Middle layer of a servo housing, carrying motor, sensor and lower shaft ends. Datum: centre of the housing's base, x lengthwise, z up, mm.

- Top case: seam z 24.2, tongue 39.0 x 18.5 x 0.6 deep.
- Frame below: seam z 11.5, outline 40.4 x 19.9, recess 39.4 x 18.9 x 0.7 deep.
- Motor, x 10.25: 16 diameter, face z 21.3, boss 5, M1.6 holes at y ±5.6, pinion 3.8 up to z 25.1.
- First wheel, x 1.25: 15.4 diameter, z 23.25 to 24.45, meshing with that pinion.
- Grooved brass bushes 3.6 x 1.5, from z 21.7 at x 1.25 and z 27.9 at x 10.25. A hub of 8 bore turns round the second.
- Output bearing, x −9.75: bore 5, z 24.9 to 27.4, 130 N sideways; its outer ring turns.
- Potentiometer beneath: body 10.8, ears ±7.3 at z 17, shaft 2.5 rising through the bearing.
- Screws 2 at (±17.6, ±7.3).

Greased, dusty; 60,000 yearly.

Everything here hangs from one deck between gears and electronics, so I mould the part in PC, cored from both sides of that deck, with the two bushes moulded in. Their grooves key them.

The deck is 1.7 mm thick over the motor. Its pilot has only 0.04 mm of play on the motor's boss, because it sets the first mesh and is open on the wheel's side.

The second bush must stand above the motor pinion. A hood 7.2 mm across carries it inside the 8 mm hub, with a mouth where the first wheel enters. The hood's outside leans 3 degrees so that the mould halves can shut on each other across that mouth.

The bearing sits on a 5 mm spigot, bored 2.9 mm for the sensor's shaft. At 130 N its foot bends at about 130 x 1.25 x 2.5 / 27 = 15 MPa, which PC bears. Five ribs brace the boss below it, on the side away from the first wheel.

The potentiometer rests on its ears alone, 0.2 mm clear of the deck.

The model, in FreeCAD:

```python
"""Middle case."""

import FreeCAD as App
import Part
from FreeCAD import Vector
from math import atan2, cos, degrees, radians, sin, sqrt, tan

LENGTH = 40.5
WIDTH = 20
CORNER = 1.3
DRAFT, WALL = 0.6, 1.2
SEAM_MID = 11.5
SEAM_TOP = 24.2
SPACER_PROUD = 0.05
RIM, LIP, LIP_PLAY = 0.5, 0.7, 0.05
SCREW_X = 17.6
SCREW_Y = 7.3
SCREW_HOLE = 2.3
SCREW_BOSS = 2.2
LEAD_IN = 0.3
SLOPE = tan(radians(DRAFT))
TOP_INSET = SPACER_PROUD + (SEAM_TOP - SEAM_MID) * SLOPE
TAB_Z = 27.5
OUTPUT_ROOM = 8.75
GEAR_ROOM = 8.35
# Gears: module, teeth
MOTOR_PINION, WHEEL_1 = (0.3, 10), (0.3, 50)
PINION_3, OUTPUT = (0.5, 12), (0.5, 32)
OUTPUT_X = -9.75
MIDDLE_X = OUTPUT_X + OUTPUT[0] * (OUTPUT[1] + PINION_3[1]) / 2
MOTOR_X = MIDDLE_X + WHEEL_1[0] * (WHEEL_1[1] + MOTOR_PINION[1]) / 2
TONGUE_Z, DECK_Z, DECK = 23.6, 23, 1.4
WHEEL_1_FACE, WHEEL_2_FACE, WHEEL_3_FACE, OUTPUT_FACE = 1.2, 1.5, 2, 4
HUB_WEB = 1.4
GEAR_FLOAT, OUTPUT_FLOAT, GEAR_CLEAR, GREASE_GAP, CASE_GAP = 0.2, 0.1, 0.3, 0.05, 0.2
GEAR_STEP, GEAR_SEAT_Z = GEAR_FLOAT + GEAR_CLEAR, DECK_Z + CASE_GAP
STUB_3_LENGTH = WHEEL_3_FACE + CASE_GAP
PINION_3_LENGTH = OUTPUT_FACE + OUTPUT_FLOAT + GEAR_CLEAR + STUB_3_LENGTH
HUB_HEIGHT = WHEEL_2_FACE + PINION_3_LENGTH - STUB_3_LENGTH
WHEEL_1_Z = GEAR_SEAT_Z + GREASE_GAP
WHEEL_2_Z = WHEEL_1_Z + WHEEL_1_FACE + GEAR_STEP
PINION_2_Z = WHEEL_2_Z + HUB_HEIGHT - HUB_WEB
BUSH_D, BUSH_LENGTH, BUSH_WAIST, BUSH_GROOVE, BUSH_BOSS, BUSH_PROUD = 3.6, 1.5, 3.2, 0.5, 6.4, 0.1
MIDDLE_PIN_Z = GEAR_SEAT_Z - BUSH_LENGTH
HOOD_D, HOOD_ROOF, HOOD_TOP, HOOD_NECK, HOOD_MOUTH = 7.2, 25.9, 27, 5.8, 1.2
HOOD_SLOPE = tan(radians(3))  # the mould's halves shut on each other across the hood's mouth
HOOD_SEAT_Z = PINION_2_Z - GREASE_GAP
LOWER_BORE, LOWER_WIDTH = 5, 2.5
LOWER_Z = GEAR_SEAT_Z + WHEEL_1_FACE + GEAR_STEP
LOWER_SHOULDER = 5.8
RIB_COUNT, RIB_REACH, RIB_THICK, RIB_HEIGHT = 5, 8.2, 1.3, LOWER_Z - GEAR_CLEAR - DECK_Z
MOTOR_Z = 21.3
MOTOR_BOSS = 5
MOTOR_ROOM = 8.2
MOTOR_SCREW_Y = 5.6
MOTOR_PILOT_PLAY = 0.04  # close, because the pilot is open toward gear 1 and alone sets the first mesh
SMALL_SCREW_HOLE = 1.8
SMALL_SCREW_PILOT = 1.35
POT_SCREW_LENGTH = 5
POT_D, POT_HEIGHT, POT_PLATE, POT_EAR_X, POT_EAR_D, POT_SEAT = 10.8, 4.4, 0.8, 7.3, 3.4, 1.5
POT_SHAFT_HOLE = 2.8
POT_Z = DECK_Z - DECK - CASE_GAP - POT_HEIGHT  # it seats on its ears alone, and its body stays clear of the deck
CORNERS = [(sx * SCREW_X, sy * SCREW_Y) for sx in (-1, 1) for sy in (-1, 1)]
LOWER_BUSHES = [(MIDDLE_X, 0, MIDDLE_PIN_Z), (MOTOR_X, 0, HOOD_SEAT_Z - BUSH_LENGTH)]


def outline(arcs, z, inset=0):
    """The edges of a smooth outline, drawn in by inset.

    It runs counterclockwise through arcs (x, y, radius, start, end), with lines between them.
    """
    corners = []
    for x, y, radius, start, end in arcs:
        r = radius - inset if end > start else radius + inset
        angles = [radians(a) for a in (start, (start + end) / 2, end)]
        corners.append([Vector(x + r * cos(a), y + r * sin(a), z) for a in angles])
    edges = []
    for corner, following in zip(corners, corners[1:] + corners[:1]):
        edges.append(Part.Arc(*corner).toShape())
        if (following[0] - corner[2]).Length > 1e-6:
            edges.append(Part.LineSegment(corner[2], following[0]).toShape())
    return edges


def other_side(arcs):
    """The arcs mirrored across the X axis, in running order."""
    return [(x, -y, r, -end, -start) for x, y, r, start, end in reversed(arcs)]


def rounded(length, width, r, x=0):
    dx, dy = length / 2 - r, width / 2 - r
    return [(x + dx, dy, r, 0, 90), (x - dx, dy, r, 90, 180), (x - dx, -dy, r, 180, 270), (x + dx, -dy, r, 270, 360)]


def prism(arcs, z, height):
    return Part.Face(Part.Wire(outline(arcs, z))).extrude(Vector(0, 0, height))


def drafted(arcs, z, height):
    """A prism that narrows by the mould's draft away from its outline."""
    near = outline(arcs, z)
    far = outline(arcs, z + height, abs(height) * SLOPE)
    faces = [Part.Face(Part.Wire(near)), Part.Face(Part.Wire(far))]
    for a, b in zip(near, far):
        faces += Part.makeLoft([Part.Wire([a]), Part.Wire([b])], False, True).Faces
    return Part.makeSolid(Part.makeShell(faces))


def disc(d, z, height, x, y=0):
    return Part.makeCylinder(d / 2, height, Vector(x, y, z))


def drafted_disc(d, z, height, x, y=0):
    return Part.makeCone(d / 2, d / 2 - height * SLOPE, height, Vector(x, y, z))


def plan(inset):
    """The case's outline, drawn in by inset."""
    return rounded(LENGTH - 2 * inset, WIDTH - 2 * inset, CORNER - inset)


def half_width(z):
    """Half the top case's width above the tabs' underside, where its mould parts."""
    return WIDTH / 2 - TOP_INSET + (2 * TAB_Z - SEAM_TOP - z) * SLOPE


END_WALL = half_width(TAB_Z) + (LENGTH - WIDTH) / 2


def gear_floor():
    """The outline of the gear chamber, in the top case and in the sunken deck."""
    end, r = END_WALL - WALL, 0.6
    blend_y = GEAR_ROOM + r
    blend_x = sqrt((OUTPUT_ROOM + r) ** 2 - blend_y ** 2)
    angle = degrees(atan2(blend_y, blend_x))
    side = [
        (end - r, SCREW_Y - SCREW_BOSS - r, r, 0, 90),
        (SCREW_X, SCREW_Y, SCREW_BOSS, 270, 180),
        (SCREW_X - SCREW_BOSS - r, GEAR_ROOM - r, r, 0, 90),
        (OUTPUT_X + blend_x, blend_y, r, 270, 180 + angle),
    ]
    return side + [(OUTPUT_X, 0, OUTPUT_ROOM, angle, 360 - angle)] + other_side(side)


def pot_bay():
    """The outline of the potentiometer's pocket, between two screw bosses and the motor's curved wall."""
    inset, r = SPACER_PROUD + WALL, 0.5
    left, top = inset - LENGTH / 2, WIDTH / 2 - inset
    right = MOTOR_X - 5.5
    wall = MOTOR_ROOM + 1
    blend_x = MOTOR_X - right + r
    blend_y = sqrt((wall + r) ** 2 - blend_x ** 2)
    angle = degrees(atan2(blend_y, blend_x))
    side = [
        (right - r, blend_y, r, -angle, 0),
        (right - r, top - r, r, 0, 90),
        (-SCREW_X + SCREW_BOSS + r, top - r, r, 90, 180),
        (-SCREW_X, SCREW_Y, SCREW_BOSS, 0, -90),
        (left + r, SCREW_Y - SCREW_BOSS - r, r, 90, 180),
    ]
    return side + other_side(side) + [(MOTOR_X, 0, wall, 180 + angle, 180 - angle)]


def hood_shape():
    """The hood over the motor pinion, whose neck carries the lower bush of gear 2."""
    height = HOOD_TOP - DECK_Z
    hood = Part.makeCone(HOOD_D / 2, HOOD_D / 2 - height * HOOD_SLOPE, height, Vector(MOTOR_X, 0, DECK_Z))
    return hood.fuse(drafted_disc(HOOD_NECK, HOOD_TOP, HOOD_SEAT_Z - BUSH_PROUD - HOOD_TOP, MOTOR_X))


def hood_mouth():
    """The opening of the hood toward gear 1."""
    height = HOOD_ROOF - MOTOR_Z
    back, front = MOTOR_X - HOOD_D, MOTOR_X - HOOD_MOUTH + 0.05
    points = [(back, MOTOR_Z), (front, MOTOR_Z), (front - height * SLOPE, HOOD_ROOF), (back, HOOD_ROOF), (back, MOTOR_Z)]
    side = Part.Face(Part.makePolygon([Vector(x, -HOOD_D, z) for x, z in points]))
    return drafted_disc(HOOD_D + 0.3, MOTOR_Z, height, MOTOR_X).common(side.extrude(Vector(0, 2 * HOOD_D, 0)))


def rib_shape():
    wires = []
    for z, inset in ((DECK_Z, 0), (DECK_Z + RIB_HEIGHT, RIB_HEIGHT * SLOPE)):
        x1, x2, y = inset, RIB_REACH - inset, RIB_THICK / 2 - inset
        wires.append(Part.makePolygon([Vector(x1, -y, z), Vector(x2, -y, z), Vector(x2, y, z), Vector(x1, y, z), Vector(x1, -y, z)]))
    return Part.makeLoft(wires, True, True)


def make_middle_case():
    foot, ceiling = SEAM_MID - LIP, DECK_Z - DECK
    pot_ears = [OUTPUT_X + side * POT_EAR_X for side in (-1, 1)]
    case = drafted(plan(SPACER_PROUD), SEAM_MID, SEAM_TOP - SEAM_MID)
    case = case.fuse(prism(plan(SPACER_PROUD + RIM + LIP_PLAY), foot, LIP))
    case = case.cut(prism(plan(TOP_INSET + RIM), TONGUE_Z, SEAM_TOP - TONGUE_Z))
    case = case.cut(prism(gear_floor(), DECK_Z, TONGUE_Z - DECK_Z))
    # Pockets for potentiometer and motor, with a curved wall between them
    case = case.cut(drafted(pot_bay(), foot, ceiling - foot))
    boss_z = MIDDLE_PIN_Z - WALL
    case = case.fuse(disc(BUSH_BOSS, boss_z, DECK_Z - boss_z, MIDDLE_X)).removeSplitter()
    case = case.cut(drafted_disc(2 * MOTOR_ROOM, foot, MOTOR_Z - foot, MOTOR_X))
    # Seat and screw bosses of the potentiometer
    case = case.fuse(disc(POT_D + 2.1, ceiling - POT_SEAT, POT_SEAT, OUTPUT_X)).removeSplitter()
    ear_height = ceiling - POT_Z
    case = case.fuse(Part.makeCone(POT_EAR_D / 2 - ear_height * SLOPE, POT_EAR_D / 2, ear_height, Vector(pot_ears[1], 0, POT_Z)))
    case = case.fuse(drafted(rounded(POT_EAR_D + 1, POT_EAR_D, 0.6, pot_ears[0] - 0.5), ceiling, -ear_height))
    case = case.removeSplitter()
    case = case.cut(disc(POT_D + 0.1, POT_Z, ceiling - POT_Z, OUTPUT_X))
    for x in pot_ears:
        case = case.cut(disc(SMALL_SCREW_PILOT, POT_Z, POT_SCREW_LENGTH - POT_PLATE + 0.5, x))
    # Ribbed boss for the lower bearing, with the potentiometer's shaft inside
    boss_height = LOWER_Z - DECK_Z
    boss = Part.makeCone(LOWER_SHOULDER / 2 + boss_height * SLOPE, LOWER_SHOULDER / 2, boss_height, Vector(OUTPUT_X, 0, DECK_Z))
    rib = rib_shape()
    for i in range(RIB_COUNT):
        angle = 90 + i * 180 / (RIB_COUNT - 1)
        boss = boss.fuse(rib.rotated(Vector(0, 0, 0), Vector(0, 0, 1), angle).translated(Vector(OUTPUT_X, 0, 0)))
    journal = disc(LOWER_BORE, LOWER_Z, LOWER_WIDTH, OUTPUT_X)
    top = [e for e in journal.Edges if e.CenterOfMass.z > LOWER_Z + LOWER_WIDTH - 0.01]
    boss = boss.fuse(journal.makeChamfer(LEAD_IN, top))
    case = case.fuse(boss).removeSplitter()
    case = case.cut(drafted_disc(POT_SHAFT_HOLE + 0.1, ceiling, LOWER_Z + LOWER_WIDTH - ceiling, OUTPUT_X))
    # Hood, open toward gear 1
    case = case.fuse(hood_shape()).removeSplitter()
    case = case.cut(drafted_disc(MOTOR_BOSS + MOTOR_PILOT_PLAY, MOTOR_Z, HOOD_ROOF - MOTOR_Z, MOTOR_X))
    case = case.cut(hood_mouth())
    # Holes
    for place in LOWER_BUSHES:
        case = case.cut(bush_room().translated(Vector(*place)))
    for y in (-MOTOR_SCREW_Y, MOTOR_SCREW_Y):
        case = case.cut(disc(SMALL_SCREW_HOLE, MOTOR_Z, SEAM_TOP - MOTOR_Z, MOTOR_X, y))
    for x, y in CORNERS:
        case = case.cut(drafted_disc(SCREW_HOLE + 0.06, foot, TONGUE_Z - foot, x, y))
    return case.removeSplitter()


def bush_outside():
    r, waist, low, high = BUSH_D / 2, BUSH_WAIST / 2, (BUSH_LENGTH - BUSH_GROOVE) / 2, (BUSH_LENGTH + BUSH_GROOVE) / 2
    return [(r, 0), (r, low), (waist, low), (waist, high), (r, high), (r, BUSH_LENGTH)]


def bush_room():
    points = [(0, 0), *bush_outside(), (0, BUSH_LENGTH), (0, 0)]
    section = Part.Face(Part.makePolygon([Vector(r, 0, z) for r, z in points]))
    return section.revolve(Vector(0, 0, 0), Vector(0, 0, 1), 360)


result = make_middle_case()
Part.show(result)
```
